This shaft joins three suspension links of a stair-climbing robot into one see-saw, which rocks 29° each way. One per robot, ten a year.

Measured along the shaft from its middle:
- ball bearings, 10 mm bore, from 104 to 109 on both sides
- end link, 14.5 wide, bore 12, at 0
- crank, 10 wide, bore 10, centred at +118
- spring lever, 10 wide, bore 10, centred at −139.3
- side links, 14.5 wide, bore 10, centred at ±173
- side covers, each held by an M5 screw into the shaft's end at ±189

All five levers have DIN 6885 keyways and need their keys in one line. Outside the bearings, spacers fill the gaps and everything slides on from the ends.

Worst load: 55 N upward on one side wheel, 212 from the middle. Its 8.4 N m of torque leaves by the crank's push rod, 280 N at +127, sloping 12° so that it also presses the shaft down. Some dust, and rain on the ends outside the body and, through the end link's open slot, on the middle.

Five keyed levers have to thread on from the ends, so the diameter only steps down outward: 12 mm between the bearings, 10 mm outside.

The weakest section is the crank's key seat. Bending of 55 N × 99 mm from the wheel and, with the rod taken as level and so at right angles, 280 N × 14 mm from the rod makes 6.7 N m, on the safe side. With 8.4 N m of torque that is about 120 MPa; 7075-T6 yields at roughly 500.

It is turned 378 mm long and the 12 mm body is ground. The shoulders at ±103.8 leave 0.2 mm to each bearing. Only the short seats beside them are 10.005 mm; beyond, the journal is 9.96 mm, so bearings slide along it and press on at the end.

The five key seats are milled in one line. Circlip grooves at ±7.35 and ±180.35 hold the end link and the side links. Each end is tapped M5, 9 mm deep. Bare 7075 pits where rain stands against the stainless keys and circlips, so all key seats and grooves must be greased on assembly.

The model, in OpenSCAD:

```openscad
// Main shaft.

$fn = 96;
eps = 0.01;

LEG_Y = 173;
PITCH = 0.8;  // M5
function KEY(d) = d == 12 ? [4, 2.5] : [3, 1.8];  // DIN 6885 by shaft: square, depth in the shaft
function CLIP_GROOVE(d) = d == 12 ? 11.5 : 9.6;
GROOVE_W = 1.1;
LEAD_IN = 0.4;
FIT = 0.04;  // comes off shafts that run in bushes or slide into hubs
PRESS = 0.005;
SIDE_COVER_Y = 189;
FRAME_Y = 105;
FRAME_T = 3;
SHAFT_D = 12;
JOURNAL_D = 10;
BEARING_FLANGE_T = 1;
SHAFT_PLAY = 0.2;
SHOULDER_Y = FRAME_Y - BEARING_FLANGE_T - SHAFT_PLAY;
TUBE = 20;
TUBE_WALL = 1.5;
BUSH_FLANGE = 1;
END_PLAY = 0.2;
TUBE_PLAY = 0.5;
LINK_T = TUBE - 2 * TUBE_WALL - 2 * BUSH_FLANGE - TUBE_PLAY;
CRANK_T = 10;
LINK_KEY_L = 12;
CRANK_KEY_L = 10;
SEAT_END = FRAME_Y + FRAME_T + 1;
SHAFT_RING_L = 4;
STACK_Y = SEAT_END + SHAFT_RING_L;  // from here to a side link the main shaft carries a crank or the spring's lever, and two spacers
SHAFT_SPACER_L = (LEG_Y - LINK_T / 2 - END_PLAY - STACK_Y - CRANK_T) / 2;
CRANK_Y = STACK_Y + CRANK_T / 2;
LEVER_Y = STACK_Y + SHAFT_SPACER_L + CRANK_T / 2;
SHAFT_THREAD = 9;

// A blind thread from the origin up, whose hole ends in the drill's point.
module tapped(size, depth) {
    r = (size - PITCH) / 2;
    drill_depth = depth + 2 * PITCH;
    rotate_extrude()
        polygon([
            [0, -eps], [size / 2, -eps], [size / 2, depth],
            [r, depth], [r, drill_depth], [0, drill_depth + r / tan(59)]
        ]);
}

// A key's seat in the +x side of a shaft along z.
module key_seat(d, z, length) {
    w = KEY(d)[0];
    translate([d / 2 - KEY(d)[1], 0, z])
        rotate([0, 90, 0])
            linear_extrude(w)
                hull()
                    for (s = [1, -1])
                        translate([s * (length - w) / 2, 0])
                            circle(d = w);
}

// A circlip's groove runs outward from z, at either end.
module clip_grooves(d, z) {
    r = CLIP_GROOVE(d) / 2;
    for (s = [1, -1])
        rotate_extrude()
            translate([r, s > 0 ? z : -z - GROOVE_W])
                square([d - r, GROOVE_W]);
}

// Bearing seats beside the shoulders, and slimmer beyond them:
// a high step has a lead-in, a fit's slight one a taper.
module turned() {
    slim = (JOURNAL_D - FIT) / 2;
    seat = (JOURNAL_D + PRESS) / 2;
    middle = (SHAFT_D - FIT) / 2;
    half = [
        [middle, SHOULDER_Y - LEAD_IN],
        [middle - LEAD_IN, SHOULDER_Y],
        [seat, SHOULDER_Y],
        [seat, SEAT_END - LEAD_IN],
        [slim, SEAT_END],
        [slim, SIDE_COVER_Y - LEAD_IN],
        [slim - LEAD_IN, SIDE_COVER_Y],
        [0, SIDE_COVER_Y]
    ];
    rotate_extrude()
        polygon(concat(
            half,
            [for (i = [len(half) - 1 : -1 : 0]) [half[i][0], -half[i][1]]]
        ));
}

difference() {
    turned();

    for (end = [0, 1])
        mirror([0, 0, end])
            translate([0, 0, -SIDE_COVER_Y])
                tapped(5, SHAFT_THREAD);

    key_seat(SHAFT_D, 0, LINK_KEY_L);
    key_seat(JOURNAL_D, CRANK_Y, CRANK_KEY_L);
    key_seat(JOURNAL_D, -LEVER_Y, CRANK_KEY_L);
    for (s = [1, -1])
        key_seat(JOURNAL_D, s * LEG_Y, LINK_KEY_L);

    clip_grooves(SHAFT_D, (LINK_T + END_PLAY) / 2);
    clip_grooves(JOURNAL_D, LEG_Y + (LINK_T + END_PLAY) / 2);
}
```
